By gloved hand, this part locks a drone's folding arm open by drawing its two joint faces together against 69 N m at full thrust. Counting from the joint face, the fixed half has an M56 × 2 outside thread from 13 to 25 mm inboard, with the fuselage at 28.5 mm; the arm's half is 53.4 mm in diameter, narrows in a 90° cone from 14 to 18.2 mm outboard to a 45 mm neck, and has a groove 42 mm in diameter from 20.6 to 25.6 mm for the tip of an M4 × 10 thumb screw. Unlocked, it slides 42 mm out along the arm, which is nowhere thicker than 45 mm there, and at 30 mm its open rim must enter a slot between radii of 28 and 31.4 mm to hold the folded arm; it works in rain and grit from -20 to +40 °C, and 800 a year are needed.

Drawing two faces together by hand calls for a nut. An M56 × 2 thread at one end pulls a matching 90° cone at the other. Across the 53.4 mm joint, 69 N m is a couple of at least 1.3 kN, which thread and cone carry easily. The cone's steep sides release as soon as the thread is slackened.

The thread is 10 mm long. Beyond it the bore is relieved to 56.4 mm over the joint itself. The lip's 46 mm bore slides over the neck and the arm.

The outside is 62 mm, with 16 flutes 0.9 mm deep for wet gloves. The open rim is 2.85 mm thick and so fits the slot. At the nose, 59 mm across, the wall over the lip is 6.5 mm and gives the thumb screw its thread.

It is turned from 6061-T6 tube, with cone and thread in one chucking so that they run true. Hard anodising resists wear and grit.

The part in build123d (millimetres):

```python
"""Lock collar."""

from build123d import *

HINGE_D = 53.4
THREAD_D = 56
CONE_FROM = 14
NECK_TO = 28
LOCK_Z = 23.5
COLLAR_D, COLLAR_NOSE_D, COLLAR_FROM, COLLAR_STEP, COLLAR_MOUTH_D, COLLAR_BORE, COLLAR_LIP_D = 62, 59, -26, 7, 56.3, 53.8, 46
COLLAR_THREAD, RELIEF_D, RELIEF_W, FLUTES, FLUTE_D, FLUTE_DEPTH = (-22, -12), 56.4, 18, 16, 11.113, 0.9  # the thread's relief runs on over the joint


def half_section(points):
    """The face that a round piece is revolved from: points are (diameter, z)."""
    return Face(Wire.make_polygon([(d / 2, 0, z) for d, z in points]))


def cone_z(d):
    """Where the 90 degree cone of the joint's arm half and the collar has a diameter."""
    return CONE_FROM + (HINGE_D - d) / 2


COLLAR_OUTSIDE = [(COLLAR_D - 1, COLLAR_FROM), (COLLAR_D, COLLAR_FROM + 0.5), (COLLAR_D, COLLAR_STEP), (COLLAR_NOSE_D, COLLAR_STEP + 1.5), (COLLAR_NOSE_D, NECK_TO - 1), (COLLAR_NOSE_D - 2, NECK_TO)]
COLLAR_MOUTH = [(COLLAR_MOUTH_D + 0.8, COLLAR_FROM), (COLLAR_MOUTH_D, COLLAR_FROM + 0.4), (COLLAR_MOUTH_D, COLLAR_THREAD[0])]
COLLAR_RELIEF = (COLLAR_THREAD[1], COLLAR_THREAD[1] + RELIEF_W)
COLLAR_LIP = [(COLLAR_BORE, cone_z(COLLAR_BORE)), (COLLAR_LIP_D, cone_z(COLLAR_LIP_D)), (COLLAR_LIP_D, NECK_TO - 0.5), (COLLAR_LIP_D + 1, NECK_TO)]
COLLAR_INSIDE = [*COLLAR_MOUTH, *((THREAD_D, z) for z in COLLAR_THREAD), *((RELIEF_D, z) for z in COLLAR_RELIEF), (COLLAR_BORE, COLLAR_RELIEF[1]), *COLLAR_LIP]
FLUTE_AT = (COLLAR_D + FLUTE_D) / 2 - FLUTE_DEPTH

with BuildPart() as collar:
    revolve(half_section([*COLLAR_OUTSIDE, *COLLAR_INSIDE[::-1]]), Axis.Z)
    with BuildSketch(Plane.XY.offset(COLLAR_FROM)):
        with PolarLocations(FLUTE_AT, FLUTES):
            Circle(FLUTE_D / 2)
    extrude(amount=NECK_TO - COLLAR_FROM, mode=Mode.SUBTRACT)
    with BuildSketch(Plane.YZ):
        with Locations((0, LOCK_Z)):
            Circle(2)  # M4, for the lock screw
    extrude(amount=COLLAR_D, mode=Mode.SUBTRACT)

result = collar.part
```
